A field robot's battery drops in through an opening in its lid and needs something to sit in. Positions are from the centre of the opening; depths are from the lid's underside.

- Opening: 196 mm (x) by 88 mm (y).
- Battery: 180 × 68 × 51 mm, 1.4 kg, long side along x. It lies between foam pads, each 5 mm free and 3.75 mm squeezed. The upper pads bear on a face 6.5 mm deep.
- The tray hangs from the lid by M5 screws at (±112, ±59.5). The hatch's two M5 wing screws at (±112, 0) also need threads here.
- Foam 114 mm wide (y) will surround the battery.
- Two 5 mm leads leave aft, about 10 mm deep.
- Wiring crosses below at 70 mm depth.
- Slopes to 40° and knocks. One per robot, 40 robots a year.

Depth follows from the stack: 6.5 + 3.75 + 51 + 3.75 = 65 mm to the tray's floor. With 2 mm sheet the underside is at 67 mm, 3 mm above the wiring.

A folded channel does the job: floor, two walls and two flanges, from one laser-cut blank with four bends. The flanges are bent first. The walls stand 196 mm apart inside, in line with the opening, so the battery meets no ledge on its way in. Both ends stay open. The leads leave there, and the foam holds the battery fore and aft. At 134 mm long, the tray leaves 10 mm beyond the foam at each end.

The flanges are 24 mm wide and carry six pressed-in M5 nuts in 6.4 mm holes, because 2 mm aluminium is too thin for a lasting M5 thread. A 104 × 38 mm window in each wall takes out about 40 g in all. The alloy is 5052-H32, left bare inside the hull.

The model, in CadQuery:

```python
"""Battery tray. x and y are from the centre of the opening, with +y aft; z is up from the ground, so the lid's underside lies at z = 154."""

import cadquery as cq

CLINCH = {3: (4.2, 6.3, 1.5), 4: (5.4, 7.9, 2), 5: (6.4, 8.7, 2)}  # self-clinching nut: hole, body, height
SHEET = 2
BEND_R = 2
LID_Z = 156
WING_X = 112
TRAY_SCREW_DY = 59.5
OPENING, OPENING_R = (196, 88), 6
TRAY_Z = 89
TRAY_HALF = 124
TRAY_L = 134
TRAY_WINDOW, TRAY_WINDOW_Z = (104, 38), 120  # in both walls

WALL_IN = OPENING[0] / 2
WALL_OUT = WALL_IN + SHEET
WING_TOP = LID_Z - SHEET
WING_UNDER = WING_TOP - SHEET
TRAY_UNDER = TRAY_Z - SHEET

# Half of the folded sheet's section, as (x, z)
half = [
    (WALL_OUT, TRAY_UNDER),
    (WALL_OUT, WING_UNDER),
    (TRAY_HALF, WING_UNDER),
    (TRAY_HALF, WING_TOP),
    (WALL_IN, WING_TOP),
    (WALL_IN, TRAY_Z),
]


def bends(*corners):
    """Picks the edges at these (x, z) corners, on both sides of the tray."""
    return lambda e: any(
        abs(abs(e.Center().x) - x) < 0.01 and abs(e.Center().z - z) < 0.01 for x, z in corners
    )


tray = (
    cq.Workplane("XZ")
    .polyline(half + [(-x, z) for x, z in reversed(half)])
    .close()
    .extrude(TRAY_L / 2, both=True)
)
tray = (
    tray.edges("|Y")
    .filter(bends((WALL_IN, WING_TOP), (WALL_OUT, TRAY_UNDER)))
    .fillet(BEND_R + SHEET)
)
tray = (
    tray.edges("|Y")
    .filter(bends((WALL_OUT, WING_UNDER), (WALL_IN, TRAY_Z)))
    .fillet(BEND_R)
)

window = (
    cq.Workplane("XY")
    .box(2 * TRAY_HALF, *TRAY_WINDOW)
    .edges("|X")
    .fillet(OPENING_R)
    .translate((0, 0, TRAY_WINDOW_Z))
)
tray = tray.cut(window)

# Clinch nut holes: tray screws at the wings' ends, wing screws at their middle
screw_holes = (
    cq.Workplane("XY", origin=(0, 0, WING_TOP))
    .rarray(2 * WING_X, TRAY_SCREW_DY, 2, 3)
    .circle(CLINCH[5][0] / 2)
    .extrude(-SHEET)
)
result = tray.cut(screw_holes)
```
